A toy robot walks on rigid legs, and its left rear one hangs on a turning crank pin while a fixed guide makes it rock. Datum: crank pin axis, x rearward, h up, y outward from the robot's centre plane; mm.

- Crank pin: 6.58 diameter at y 35.1, narrowing to 6.46 at 40.5, then 4.6 to 44.0. A washer, 6 across, and a screw close its end and are fitted from outside.
- Guide: a 3.0 sleeve from y 24.4 to 38.4 with a washer at its outer end, straight below the pin. Its distance from the pin changes between 14.1 and 25.7 each turn.
- Foot: near x 10, h -132, y 58; the leg swings 13° forward and 21° rearward.
- Look: a raised, bent knee about 40 behind the hip.
- Loads: 15 N up at the foot from a hand on the robot; 28 N from the guide, at 25.7 below the pin, when the motor stalls.
- 36 rpm, greased. 30,000 a year.

Hub, guide slot and foot must keep their places to each other, so the leg is one ABS moulding.

The hub bears on both steps of the pin with 0.2 mm of play. Its floor ends at y 43.8, so the washer leaves the leg free, and a 7.4 mm opening outside admits washer and screw.

The guide runs in a link 11 mm wide and 2.4 mm thick, with a slot of 3.3 by 16.3 mm. That leaves 0.8 to 0.9 mm beyond the sleeve at its ends. The guide bends the slot's rails: 14 N each over 13 mm gives 14 × 6.5/5.9 = 15 MPa in a stall, well under the yield of ABS. A hand on the robot loads them more: with the leg 21° rearward the foot is 55 mm behind the pin and the guide 19 mm below it, so 15 × 55/19 = 43 N presses on the middle of one rail. Its root then bends with 43 × 13/4 = 140 N mm. In a link 8 mm wide all along that would be 64 MPa, which is over the yield; rails of 3.85 mm bring this down to 140/5.9 = 24 MPa. Round the pin it stays 8 mm wide, since there a link wider than the 10 mm hub would stand out under the arm to the knee and lock the leg in its mould. This neck bends most just under the hub, 14 mm above the guide: 43 × 14/25.6 = 24 MPa too. In a stall it is 20.7 mm above the guide and bears more than the rails: 28 × 20.7/25.6 = 23 MPa.

Against sink marks the leg is a cross: a 2.7 mm web with 2 mm ribs, 8.2 mm deep. The knee bends most with the foot forward: 15 × 60 = 900 N mm, 14 MPa in the 12 mm web alone. Its inner corner is rounded to 1.2 mm against cracks.

The part in CadQuery (millimetres):

```python
"""Left rear leg, drawn in side view from the crank pin axis: x is rearward, y is the height h, and z is the distance from the robot's centre plane, which the brief calls y."""

import math
import cadquery as cq

DRAFT, LEAD_IN = 0.6, 0.3
RUN = 0.2
DISC_IN = 24.4
PIN_BOSS_D = 6.8
PIN_SHOULDER = 40.5
CRANK_PIN_D = 4.6
CRANK_PIN_END = 44
HUB_D, HUB_BORE, LEG_T, KNUCKLE_T, RIB_T, RIB_DEPTH, LINK_T = 10, 7.2, 2.7, 4, 2, 8.2, 2.4
CROOK_R = 1.2  # rounded against cracks
REAR_HUB, REAR_KNEE, REAR_CROOK = (0, 0, 51.2, 9), (39, 16.2, None, 12), (30, 8)
REAR_BEND, REAR_FOOT = (7.8, -47, 51.5, 7.2), (9.8, -127.2, 58, 10.4)
NECK_W, LINK_W, WIDE_FROM = 8, 11, 6  # the link is narrower than the hub round the pin, so that it leaves the mould
LINK_IN, REAR_FLOOR, SLOT_FROM, SLOT_TO, SLOT_W = 35.1, CRANK_PIN_END - RUN, 13.3, 26.3, 3.3


def polar(origin, length, angle):
    return (origin[0] + length * math.cos(math.radians(angle)), origin[1] + length * math.sin(math.radians(angle)))


def heading(a, b):
    return math.degrees(math.atan2(b[1] - a[1], b[0] - a[0]))


def post(d, start, end, draft=DRAFT):
    """A round boss or core pin, d across at its root (start), narrowing toward its end."""
    if not draft:
        return cq.Workplane(origin=(0, 0, start)).circle(d / 2).extrude(end - start)
    tip = d / 2 - abs(end - start) * math.tan(math.radians(draft))
    cone = cq.Solid.makeCone(d / 2, tip, abs(end - start), cq.Vector(0, 0, start), cq.Vector(0, 0, end - start))
    return cq.Workplane(obj=cone)


def bore(d, mouth, floor, draft=0):
    """A cored hole with a lead-in at its mouth."""
    lead_in = post(d + 2 * LEAD_IN, mouth, mouth + math.copysign(2 * LEAD_IN, floor - mouth), draft=45)
    return post(d, mouth, floor, draft).union(lead_in)


def leg_stance(hub, bend, foot, pad):
    """The leg's middle surface from the front: (height, distance from the centre plane), folded at the bend."""
    lean = (hub[2] - bend[2]) / (hub[1] - bend[1])
    return [(50, hub[2] + 50 * lean), bend[1:3], (foot[1] + pad, foot[2]), (foot[1] - 30, foot[2])]


def leg_web(hub, knee, crook, bend, foot):
    """The three runs of a leg from the side, round over the knee and at the foot."""
    hand, radius = math.copysign(1, knee[0]), knee[3] / 2
    top, under = (polar(hub, hub[3] / 2 + way * 0.4, heading(hub, knee) + way * hand * 90) for way in (1, -1))
    bend_out, bend_in, foot_out, foot_in = ((at[0] + way * hand * at[3] / 2, at[1]) for at in (bend, foot) for way in (1, -1))
    over, outside = (polar(knee, radius, heading(knee, at) - way * hand * math.degrees(math.acos(radius / math.dist(knee[:2], at)))) for at, way in ((top, 1), (bend_out, -1)))
    web = (
        cq.Workplane()
        .polyline([top, over, knee[:2], outside, bend_out, foot_out, foot_in, bend_in, crook, under])
        .close()
        .extrude(70)
        .edges(cq.selectors.NearestToPointSelector((*crook, 35)))
        .fillet(CROOK_R)
    )
    for at in (knee, foot):
        web = web.union(cq.Workplane().center(*at[:2]).circle(at[3] / 2).extrude(70))
    return web


def leg_rib(*stations):
    return cq.Workplane().polyline([at[:2] for at in stations]).offset2D(RIB_T / 2).extrude(70)


def leg_slab(stance, inner, outer, end=None):
    """All that lies between two distances from the leg's middle surface; end rounds it off at that height."""
    slab = (
        cq.Workplane("YZ", origin=(-70, 0, 0))
        .polyline([(z, y + outer) for z, y in stance] + [(z, y + inner) for z, y in stance[::-1]])
        .close()
        .extrude(140)
    )
    if end is not None:
        below = cq.Workplane().box(200, 60, 200, centered=(True, False, True)).translate((0, end - 60, 0))
        slab = slab.cut(below).faces("<Y").edges("|X").fillet((outer - inner - LEG_T) / 2)
    return slab


def hub_side(knee):
    """The half of the hub that faces away from the hanging link: its draft runs the other way."""
    return heading((0, 0), knee) + (-34 if knee[0] < 0 else 34)


def leg(hub, knee, crook, bend, foot, pad, rib_end, inner_end, floor):
    """A leg of cross section, with a round knuckle at the knee, on a tubular hub."""
    stance = leg_stance(hub, bend, foot, pad)
    outer_end = hub[2] + LEG_T / 2 + 0.4
    web = leg_web(hub, knee, crook, bend, foot).intersect(leg_slab(stance, -LEG_T / 2, LEG_T / 2))
    knuckle = (
        cq.Workplane()
        .center(*knee[:2])
        .circle(knee[3] / 2)
        .extrude(70)
        .intersect(leg_slab(stance, -KNUCKLE_T / 2, KNUCKLE_T / 2))
    )
    run_out = cq.Solid.makeCone(HUB_D / 2, HUB_D / 2 + 10, 5, cq.Vector(0, 0, outer_end - 0.5), cq.Vector(0, 0, 1))
    rib = (
        leg_rib(hub, knee, bend, (foot[0], foot[1] - foot[3] / 2))
        .intersect(leg_slab(stance, -RIB_DEPTH / 2, RIB_DEPTH / 2, rib_end))
        .cut(cq.Workplane(obj=run_out))  # the outer rib runs out toward the hub
    )
    whole = web.union(knuckle).union(rib)
    for ends, turn in (((outer_end, inner_end), 0), ((inner_end, outer_end), 180)):
        half = (
            cq.Workplane()
            .box(20, 20, 200, centered=(False, True, True))
            .rotate((0, 0, 0), (0, 0, 1), hub_side(knee) + turn)
        )
        whole = whole.union(post(HUB_D + 0.2, *ends).intersect(half))
    return whole.cut(post(HUB_BORE + 0.2, outer_end + 3, floor))


def link_slot(start, end, width):
    """A hanging slot shape, its end arcs centred at these distances below the crank pin."""
    return (
        cq.Workplane(origin=(0, 0, LINK_IN))
        .center(0, -(start + end) / 2)
        .slot2D(end - start + width, width, 90)
        .extrude(LINK_T)
    )


# slotted link
link = (
    link_slot(0, SLOT_TO, NECK_W)
    .union(link_slot(WIDE_FROM + LINK_W / 2, SLOT_TO, LINK_W))  # strong rails beside the slot
    .cut(link_slot(SLOT_FROM, SLOT_TO, SLOT_W))
)
pin_d = PIN_BOSS_D - 2 * (LINK_IN - DISC_IN) * math.tan(math.radians(DRAFT))
rear = (
    leg(REAR_HUB, REAR_KNEE, REAR_CROOK, REAR_BEND, REAR_FOOT, 0, REAR_FOOT[1] - REAR_FOOT[3] / 2 + 0.2, LINK_IN, REAR_FLOOR)
    .union(link)
    .cut(bore(pin_d + RUN, LINK_IN, PIN_SHOULDER + RUN, draft=DRAFT))  # runs greased on both steps of the crank pin
    .cut(bore(CRANK_PIN_D + RUN, PIN_SHOULDER + RUN, REAR_FLOOR))
)

result = rear
```
